A track wheel on a small robot runs outside the frame, and this piece carries it from one side only. It stands on a steel washer with a 4.3 mm bore, whose outer face is the datum. An M4 screw from inside the frame comes through it, 6.6 to 7.8 mm proud. The wheel brings two ball bearings with 4 mm bores and inner rings 5.2 mm across, which span from 14.2 to 36.4 mm; their shields start just outside the rings and must not be touched.

A jammed track pulls with 73 N at 25.3 mm. The wheel must spin freely and come off with hand tools, and the piece must be held or turned from outside, as the screw is hard to reach on the finished robot. Production needs 8,000 a year, for indoor use.

The foot decides the diameter. It must stay shut under 73 × 25.3 = 1,850 N mm. On 7 mm bar it is a ring from 4.3 to 6.8 mm, which needs 1.55 kN of preload, within reach of an M4 screw. The axle is turned from bright stainless 303 at bar size.

The shoulder at 14.2 mm is chamfered down to 5.2 mm, so it meets only the inner ring. The journal is 3.98 mm and slides in the bearings. At the shoulder it sees 73 × 11.1 / 6.19 = 131 MPa, and the M4 thread's drilled hole stops 2.3 mm before that section.

The journal ends at 36.8 mm, 0.4 mm past the bearings, and is tapped M2. A tight screw and washer there keep the wheel on without clamping it. Two flats take a 6 mm spanner; they start 0.8 mm up, so the foot stays a full ring.

The model, in CadQuery:

```python
"""Stub axle. The plate's end stands on z = 0; the journal takes two MF84ZZ."""

import math
import cadquery as cq

FRAME_INSIDE = 88
PLATE_T = 3
DISC_T = 2
WHEEL_GAP = 17
BEARING_BORE = 4
FLANGE_T = 0.6
RACE_D = 5.2
AXLE_D, AXLE_FOOT_EDGE = 7, 0.1
AXLE_FLATS, AXLE_FLAT_AT, AXLE_FLAT_L = 6, 0.8, 5  # for a 6 mm spanner; the foot stays a full ring
JOURNAL_D, END_PLAY = BEARING_BORE - 0.02, 0.4  # slides in the bearings, which the tight M2 screw leaves free
AXLE_M4_DEPTH, AXLE_M2_DEPTH = 9.5, 7
WASHER = (16, 4.3, 1.2)  # outside, bore, thickness
CHAMFER = 0.3
TAPS = {2: (1.6, 0.4), 3: (2.5, 0.5), 4: (3.3, 0.7)}  # drill and pitch
WHEEL_X = 63
PLATE_X = FRAME_INSIDE / 2
OUTSIDE_X = PLATE_X + PLATE_T
WHEEL_W = WHEEL_GAP + 2 * DISC_T
AXLE_X = OUTSIDE_X + WASHER[2]
AXLE_SHOULDER = WHEEL_X - FLANGE_T - AXLE_X
AXLE_L = AXLE_SHOULDER + WHEEL_W + 2 * FLANGE_T + END_PLAY


def tapped(m, depth):
    """A tapped blind hole from z = 0 upward. It runs on at its drill's size and ends in a 118 degree point."""
    drill, pitch = TAPS[m]
    r, floor = drill / 2, depth + 2 * pitch
    return (
        cq.Workplane("XZ")
        .polyline([(0, 0), (m / 2, 0), (m / 2, depth), (r, depth), (r, floor), (0, floor + r / math.tan(math.radians(59)))])
        .close()
        .revolve(360, (0, 0), (0, 1))
    )


foot, tip = tapped(4, AXLE_M4_DEPTH), tapped(2, AXLE_M2_DEPTH)
axle = (
    cq.Workplane("XY")
    .circle(AXLE_D / 2)
    .extrude(AXLE_SHOULDER)
    .faces("<Z")
    .edges()
    .chamfer(AXLE_FOOT_EDGE)
    .faces(">Z")
    .edges()
    .chamfer((AXLE_D - RACE_D) / 2)  # the shoulder meets the inner ring only
    .faces(">Z")
    .workplane()
    .circle(JOURNAL_D / 2)
    .extrude(AXLE_L - AXLE_SHOULDER)
    .faces(">Z")
    .edges()
    .chamfer(CHAMFER)
)
flats = (
    cq.Workplane("XY", origin=(0, 0, AXLE_FLAT_AT))
    .rect(3 * AXLE_D, 3 * AXLE_D)
    .rect(2 * AXLE_D, AXLE_FLATS)
    .extrude(AXLE_FLAT_L)
)

result = (
    axle.cut(flats)
    .cut(foot)
    .cut(tip.rotate((0, 0, 0), (1, 0, 0), 180).translate((0, 0, AXLE_L)))
)
```
